- Sits between a lift motor and its two-bladed propeller, and lets sensors find the blades' angle, so that they can be parked within 1.5° of a boom's line. The sensors use up half a degree of that.
- Datum: motor axis and the motor's flat top.
- Motor: 10 mm pilot, four M3 threads on a 22 mm circle.
- Propeller: hub 30 mm wide with round ends, 44 mm long along the blades, 10 mm thick, with the same hole pattern, its four screw holes at 45° to the blades. The screws pass through both.
- Sensors: on a board whose top lies 4.4 mm below the datum. They read a 6 × 3 mm magnet passing 42 mm from the axis. Either blade may point forward.
- Loads: 4.4 N m, 142 N of thrust, 6,500 rpm.
- 400 a year, outdoors.

Clearance in the screw holes could turn the propeller 2° on the hub, so two lips set its angle. They are 3 mm high and 20 mm long, and form a channel 30.2 mm wide, which leaves the propeller 0.8° of play over its 14 mm of straight flank. Channel, pilot and magnet holes are milled in one set-up from above, so they agree. Then the underside is faced.

The material is 6061, anodised: light, and no disturbance to the magnets. The plate is 4 mm thick and tapers from 36 mm at the middle to narrow ends, 96 mm long overall.

A magnet sits at each end, 42 mm out. Two keep the hub balanced and allow either blade to lead. At 6,500 rpm each magnet of 0.64 g pulls outward with about 12 N. Its hole is closed on the outside by 3 mm of metal, so the glue does not hold it alone.

The part in CadQuery (millimetres):

```python
"""Index hub."""

import math
import cadquery as cq

CLEAR = {3: 3.4, 4: 4.5, 5: 5.5, 6: 6.6, 8: 8.4}  # clearance holes for metric screws, by thread size
HUB_L, HUB_W, HUB_T, HUB_LIP, HUB_LIP_L, MAGNET_R = 96, 36, 4, 3, 20, 42
PROP_HUB = (30, 44)
PROP_PILOT = 10
PROP_PCD = 22


def bolt_circle(diameter, count, start=0.0):
    return [(diameter / 2 * math.cos(a), diameter / 2 * math.sin(a)) for a in (math.radians(start + 360 * k / count) for k in range(count))]


HUB_OUTLINE = [(s * x, s * y) for s in (1, -1) for x, y in ((7, -HUB_L / 2), (HUB_W / 2, -14), (HUB_W / 2, 14), (7, HUB_L / 2))]
HUB_HOLES = [([(0, 0)], PROP_PILOT), (bolt_circle(PROP_PCD, 4, 45), CLEAR[3]), ([(0, -MAGNET_R), (0, MAGNET_R)], 6.1)]
HUB_CHANNEL = PROP_HUB[0] + 0.2


def make_index_hub():
    """Its channel sets the propeller in line with the two magnets."""
    hub = cq.Workplane("XY").polyline(HUB_OUTLINE).close().extrude(HUB_T).edges("|Z").fillet(6)
    for places, d in HUB_HOLES:
        hub = hub.faces(">Z").workplane(origin=(0, 0, 0)).pushPoints(places).hole(d)
    lips = (
        cq.Workplane("XY", origin=(0, 0, HUB_T))
        .rarray((HUB_W + HUB_CHANNEL) / 2, 1, 2, 1)
        .box((HUB_W - HUB_CHANNEL) / 2, HUB_LIP_L, HUB_LIP, centered=(True, True, False))
    )
    return hub.union(lips)


result = make_index_hub()
```
